Needed: 3,000 small hand grips a year, for the stud that locks a lamp tube in a studio clamp.

- The stud ends in a 7.9 mm spigot, 14 mm long, with a 3 mm cross hole 4.3 mm from its 10 mm shoulder.
- Fingers apply 2 to 3 N m in normal use and 5 N m at most.
- When the stud is fully in, the grip's inner face meets a cast boss. A cable loop beside the boss ends 1.5 mm short of the boss's face and lies within the grip's sweep. The turning grip must pass it with at least 5 mm to spare.
- The sweep may be 90 mm across at most.
- The grip is dull black, has rounded edges and withstands knocks.

Two wings spanning 60 mm suit finger torque: 5 N m is 83 N at each tip. They are about 10 mm thick at the ends and 15 mm high, and swell toward the middle, where the bore is.

A hub 7 mm long and 17 mm across at its face holds the wings off the boss, so they pass the cable loop with 8.5 mm to spare. Wings straight on the boss would leave only 1.5 mm.

The knob is gravity die cast in A356, parted through the middle of the wings with 3° of draft, then powder coated. The bore is 8 mm across and 15 mm deep. A 3 mm grooved pin crosses it 3.8 mm from the face, within the short hub, and sets the face 0.5 mm off the stud's shoulder. At 5 N m the pin sees 633 N on each of two sections, or 90 MPa. It is 16 mm long and stays inside the hub.

The model, in FreeCAD:

```python
"""Wing knob."""

from math import degrees, radians, sin, tan

import FreeCAD as App
import Part
from FreeCAD import Vector

T_WIDE = 27
WING_HUB_D = 17
WING_HUB_L = 7
WING_SPAN = 60
WING_WIDE = 24
WING_END = 10
WING_HIGH = 15
WING_PIN_Z = 3.8
WING_BORE, WING_BORE_L = 8, 15
KNOB_DRAFT, PIN_D = 3, 3


def hub(d, length):
    """A knob's hub, from its face at z = 0 down into the grip."""
    cone = Part.makeCone(
        d / 2 + length * tan(radians(KNOB_DRAFT)), d / 2, length, Vector(0, 0, -length)
    )
    return cone.makeFillet(1.5, [e for e in cone.Edges if e.BoundBox.ZMin > -0.01])


WING_PARTING = -WING_HUB_L - WING_HIGH / 2


def half_wings(corners, height):
    """The drafted wings above the parting plane; a negative corner radius is a hollow one."""
    inset = height * tan(radians(KNOB_DRAFT))
    up = Vector(0, 0, height)
    points = [Vector(x, y, 0) for x, y, r in corners]
    arcs = []
    faces = []
    for i, corner in enumerate(points):
        r = corners[i][2]
        u = (points[i - 1] - corner).normalize()
        v = (points[(i + 1) % len(points)] - corner).normalize()
        middle = (u + v).normalize()
        angle = u.getAngle(v) / 2
        centre = corner + middle * (abs(r) / sin(angle))
        reach = abs(r) / tan(angle)

        # start, middle and end of the corner's arc, at the bottom and at the top
        low = [corner + u * reach, centre - middle * abs(r), corner + v * reach]
        high = [centre + (p - centre) * ((r - inset) / r) + up for p in low]
        arcs.append((low, high))
        side = Part.makeLine(low[0], high[0])
        faces.append(side.revolve(centre, Vector(0, 0, r), 180 - 2 * degrees(angle)))

    bottom, top = [], []
    for (low, high), (next_low, next_high) in zip(arcs, arcs[1:] + arcs[:1]):
        flat = [low[2], next_low[0], next_high[0], high[2], low[2]]
        faces.append(Part.Face(Part.makePolygon(flat)))
        bottom += [Part.Arc(*low).toShape(), Part.makeLine(low[2], next_low[0])]
        top += [Part.Arc(*high).toShape(), Part.makeLine(high[2], next_high[0])]
    faces += [Part.Face(Part.Wire(bottom)), Part.Face(Part.Wire(top))]
    return Part.Solid(Part.Shell(faces))


def wing_knob_blank():
    half = WING_SPAN / 2
    side = [
        (half, WING_END / 2, 2.5),
        (0.6 * half, WING_END / 2 - 0.5, -25),
        (0, WING_WIDE / 2 + 1, 16),
        (-0.6 * half, WING_END / 2 - 0.5, -25),
        (-half, WING_END / 2, 2.5),
    ]
    corners = side + [(-x, -y, r) for x, y, r in side]
    upper = half_wings(corners, WING_HIGH / 2)
    rim = [e for e in upper.Edges if e.BoundBox.ZMin > WING_HIGH / 2 - 0.01]
    upper = upper.makeFillet(1.5, rim)
    wings = upper.fuse(upper.mirror(Vector(0, 0, 0), Vector(0, 0, 1)))
    wings = wings.rotated(Vector(0, 0, 0), Vector(0, 0, 1), 90)
    wings = wings.translated(Vector(0, 0, WING_PARTING))
    knob = wings.fuse(hub(WING_HUB_D, WING_HUB_L + 3))

    # the circle where the hub meets the wings
    foot = Vector(0, 0, -WING_HUB_L)
    root = min(knob.Edges, key=lambda e: (e.CenterOfMass - foot).Length)
    return knob.makeFillet(1.5, [root])


blank = wing_knob_blank()
d = WING_BORE
depth = WING_BORE_L
pin_z = WING_PIN_Z

bore = Part.makeCylinder(d / 2, depth, Vector(0, 0, -depth))
cross_hole = Part.makeCylinder(
    PIN_D / 2, T_WIDE, Vector(-T_WIDE / 2, 0, -pin_z), Vector(1, 0, 0)
)

result = blank.cut(bore).cut(cross_hole)
Part.show(result)
```
